The front of a medical equipment cabinet needs a removable panel between its two curved side shells. Heights are from the floor, widths from the cabinet's centre line.

Two steel posts stand behind it, 50 mm wide, with corners rounded to 8 mm, and centred at ±120 mm. Each offers M4 threads at ±107 mm, at heights of 120, 485 and 656 mm. The side shells screw to the outer half of the same posts. They are 4 mm thick and end at ±120.5 mm; the panel should lie flush with them. The base plate's top is at 40 mm, and the lid's lower edge at 668 mm.

It keeps hands off live parts, so it must come off only with a tool. Expect knocks from feet and wheelchairs. We build 20 cabinets a year.

Nothing here is curved, so the panel is a flat rectangle, CNC-routed from ABS sheet and painted to match its neighbours. There is no tool to pay for. A laser would melt the edges and give off toxic fumes, including hydrogen cyanide.

The sheet is 4 mm thick. Panel and shells rest on the same post faces, so equal thickness makes them flush. The width of 239 mm leaves a 1 mm seam on each side. The height of 626.5 mm starts 1 mm above the base plate's top and ends 0.5 mm under the lid.

Six 4.5 mm holes match the threads in the posts. The clearance on an M4 screw lets the panel be centred between the shells before tightening. The screws sit 12.5 mm in from the side edges, with the post behind them, so a kick near the edge is carried by steel. The posts' flat faces begin at ±103 mm, so only the middle 206 mm is unsupported.

CAD program (CadQuery, mm):

```python
"""Front panel, drawn lying flat: y is the height from the floor, x = 0 the cabinet's centre line, z = 0 the face on the posts."""

import cadquery as cq

CLEAR = {2.5: 2.9, 3: 3.4, 4: 4.5, 5: 5.5, 6: 6.6, 8: 9, 10: 11}
CAB_H = 690
BASE_Z, BASE_T = 20, 20
FLOOR = BASE_Z + BASE_T
SHELL_T, SHELL_Z, SEAM_X, SEAM = 4, FLOOR + 1, 120, 1
LID_H = 22
DECK_Z = CAB_H - LID_H
SHELL_H = DECK_Z - SEAM / 2 - SHELL_Z
SCREW_ROWS, SCREW_OFF = (120, 485, 656), 13

PANEL_SCREWS = [(side * (SEAM_X - SCREW_OFF), z) for side in (-1, 1) for z in SCREW_ROWS]

result = (
    cq.Workplane("XY")
    .center(0, SHELL_Z + SHELL_H / 2)
    .rect(2 * SEAM_X - SEAM, SHELL_H)
    .extrude(SHELL_T)
    .workplane(offset=SHELL_T, origin=(0, 0, 0))
    .pushPoints(PANEL_SCREWS)
    .hole(CLEAR[4])
)
```
